Two crossed linear stages each need a moving top. The same part must serve on both: the upper takes students' fixtures, the lower takes the other stage. Datum: the part's centre, x along the travel, motor toward +x.
- Underneath: two rail runners, 31 x 17 mm, centred at (-8.5, ±22), M2 threads 2.5 deep at ±6.5, ±6 from their centres. One runner must be located sideways.
- Ball nut's holder, x -17 to 1, between the runners and level with them: M3 threads at (-2.5, ±9.5). The ball screw's axis runs 11.5 mm below the table's underside.
- Motor flange: 47 mm from the centre at the end of travel.
- Motor bracket and end plate: 54 mm wide, they pass 1 mm below the table's underside.
- Other stage's plate, on top: M4 at (±30, ±30), 3 mm dowels at (-21, -22.5) and (21, 22.5).
- A sensor flag on either side: M3 at x -9 and 1.
- Load: 2 kg on top, about 3 kg on the lower one; 560 N along x if a motor stalls.
- 40 a year.

It is a 6061 plate, 78 x 76 x 8 mm, so its end stays 8 mm clear of the motor flange. Along one side a rib 7.5 mm wide hangs 1.5 mm below the underside. Its inner face, 30.5 mm from the middle, is the edge for one runner; the other runner takes its line from its own rail.

Runner screws are M2 x 6 in 4 mm counterbores, which puts 2 mm into the runner's thread without bottoming. The nut holder hangs on two M3; a stalled motor's 560 N would load each with 280 N, or 56 MPa in shear if the joint slipped. It also acts 11.5 mm below the joint, and toward the motor it tips the holder about an edge only 3.5 mm from the screws: 560 x 11.5 / 3.5 / 2 = 920 N of tension in each, or 183 MPa. Screws of class 8.8, tightened to 1.2 N m or about 2 kN, bear that and keep the joint shut.

Fifteen M4 threads go through for fixtures, in rows 15 mm apart at x -30, 12 and 30. A fixture's screws may reach 8 mm into them and no further, or they strike the motor bracket or the end plate. Those columns miss the runners and their screws, and the four corners are the other stage's fixing. Two slip-fit dowel holes set it square. Both side edges have the flag's threads, so one part serves both stages. It is tumbled and anodised black.

The part in FreeCAD (millimetres):

```python
"""Stage table."""

import FreeCAD as App
import Part
from FreeCAD import Vector

UP = Vector(0, 0, 1)
PITCH = {2: 0.4, 3: 0.5, 4: 0.7, 5: 0.8, 6: 1, 8: 1.25, 10: 1.5}
TAP_DRILL = {2: 1.6, 3: 2.5, 4: 3.3, 5: 4.2, 6: 5, 8: 6.8, 10: 8.5}
CLEAR = {2: 2.4, 3: 3.4, 4: 4.5, 5: 5.5, 6: 6.6, 8: 9}
SINK = {2: 4.3, 3: 6.2, 4: 7.8, 5: 9.5, 6: 11}
DOWEL_PLAY = 0.02
HOME = 5
BRACKET_L = 44
RAIL_Y = 22
RUNNER_L = 31
RUNNER_W = 17
BUMPER_T = 2
TABLE_EDGE_Y = RAIL_Y + RUNNER_W / 2
TABLE_EDGE_H = 1.5
STAGE_DOWEL_D = 3
TABLE_DOWELS = [(-21, -22.5), (21, 22.5)]
RUNNER_X = -(BRACKET_L + BUMPER_T + HOME + RUNNER_L / 2)
RUNNER_BOLTS = [(x, y) for x in (-6.5, 6.5) for y in (-6, 6)]
TABLE_L = 78
TABLE_W = 76
TABLE_T = 8
TABLE_X = -58
TABLE_GRID = [(x, y) for x in (-30, 12, 30) for y in (-30, -15, 0, 15, 30)]
NUT_BOLT_X = -60.5
NUT_BOLT_Y = 9.5
FLAG_X = -4
FLAG_BOLT = 5


def block(x0, x1, y0, y1, z0, z1):
    return Part.makeBox(x1 - x0, y1 - y0, z1 - z0, Vector(x0, y0, z0))


def drilled(shape, place, d, depth, way=UP):
    return shape.cut(Part.makeCylinder(d / 2, depth, place, -way))


def tapped(shape, place, m, depth, way=UP):
    """A blind thread, with its core hole two pitches deeper."""
    shape = drilled(shape, place, m, depth, way)
    return drilled(shape, place, TAP_DRILL[m], depth + 2 * PITCH[m], way)


def counterbored(shape, place, m, depth, sink):
    shape = drilled(shape, place, CLEAR[m], depth)
    return drilled(shape, place, SINK[m], sink)


TABLE_RUNNER_BOLTS = [(RUNNER_X - TABLE_X + x, s * RAIL_Y + y) for s in (-1, 1) for x, y in RUNNER_BOLTS]
TABLE_NUT_BOLTS = [(NUT_BOLT_X - TABLE_X, s * NUT_BOLT_Y) for s in (-1, 1)]


def make_stage_table():
    table = block(-TABLE_L / 2, TABLE_L / 2, -TABLE_W / 2, TABLE_W / 2, -TABLE_EDGE_H, TABLE_T)
    table = table.makeChamfer(1, [e for e in table.Edges if e.BoundBox.ZLength > 1])
    table = table.cut(block(-TABLE_L / 2, TABLE_L / 2, -TABLE_W / 2, TABLE_EDGE_Y, -TABLE_EDGE_H, 0))
    for x, y in TABLE_GRID:
        table = drilled(table, Vector(x, y, TABLE_T), 4, TABLE_T + TABLE_EDGE_H)
    for x, y in TABLE_DOWELS:
        table = drilled(table, Vector(x, y, TABLE_T), STAGE_DOWEL_D + DOWEL_PLAY, TABLE_T)
    for x, y in TABLE_RUNNER_BOLTS:
        table = counterbored(table, Vector(x, y, TABLE_T), 2, TABLE_T, 4)
    for x, y in TABLE_NUT_BOLTS:
        table = counterbored(table, Vector(x, y, TABLE_T), 3, TABLE_T, 3.2)
    for s in (-1, 1):
        for x in (-FLAG_BOLT, FLAG_BOLT):
            table = tapped(table, Vector(FLAG_X + x, s * TABLE_W / 2, TABLE_T / 2), 3, 5, Vector(0, s, 0))
    return table


result = make_stage_table()
Part.show(result)
```
